A moulded HDPE tank for crop spray, 2.5 mm thick, needs a threaded outlet in its floor. All heights are from the floor's outer face, downward.

- Hole in the floor: 17 mm diameter.
- Hose fitting: a union nut with M20 x 1.5 thread, 10 mm deep, done up by hand. It presses a rubber washer of 19 mm diameter against the outlet's end.
- A strainer cage of 12 mm diameter goes up through the outlet into the tank, and is taken out for cleaning.
- The end may stand up to 20 mm below the floor.
- Flow about 2 l/min under less than 0.3 m of liquid.
- The joint to the tank must be permanent and tight against pesticides, with no separate seal.

100 are needed a year.

A joint without a seal means welding, and HDPE welds reliably only to HDPE. So the fitting is turned from HDPE bar and spin welded to the floor.

A flange of 28 mm diameter and 3 mm thickness gives the weld a ring from 17 to 28 mm. Above it a pilot of 16.8 mm, 2.5 mm high, centres the piece in the hole while it spins and ends level with the floor's inner face.

The 13 mm bore passes the 12 mm strainer with 0.5 mm a side. Under the M20 x 1.5 thread that leaves about 2.6 mm of wall, enough for a nut tightened by hand.

The end stands 15 mm below the floor. This leaves room for nearly 10 mm of thread and stays well within the 20 mm allowed. The end is faced square as the seat for the rubber washer, with a 1 mm chamfer to start the nut.

At 100 a year, turning needs no mould.

CAD program (CadQuery, mm):

```python
"""Outlet spigot. Its weld face, on the floor's outer face, is z = 0, and z runs up into the tank. TANK_FLOOR and OUTLET_Z are heights above the ground; only their difference counts here."""

import cadquery as cq

TANK_WALL = 2.5
TANK_FLOOR = 287
OUTLET_PILOT_D = 17
OUTLET_FLANGE_D = 28
OUTLET_FLANGE_T = 3
PILOT_PLAY = 0.2
OUTLET_D = 20
OUTLET_Z = 272
OUTLET_BORE = 13


def turned_piece(*profile):
    """A solid of revolution about z, from (radius, z) corners."""
    return cq.Workplane("XZ").polyline(profile).close().revolve(360, (0, 0), (0, 1))


bore, pilot, outer, end = OUTLET_BORE / 2, (OUTLET_PILOT_D - PILOT_PLAY) / 2, OUTLET_D / 2, OUTLET_Z - TANK_FLOOR

result = turned_piece(
    (bore, end),
    (outer - 1, end),
    (outer, end + 1),
    (outer, -OUTLET_FLANGE_T),
    (OUTLET_FLANGE_D / 2, -OUTLET_FLANGE_T),
    (OUTLET_FLANGE_D / 2, 0),
    (pilot, 0),
    (pilot, TANK_WALL),
    (bore, TANK_WALL),
)
```
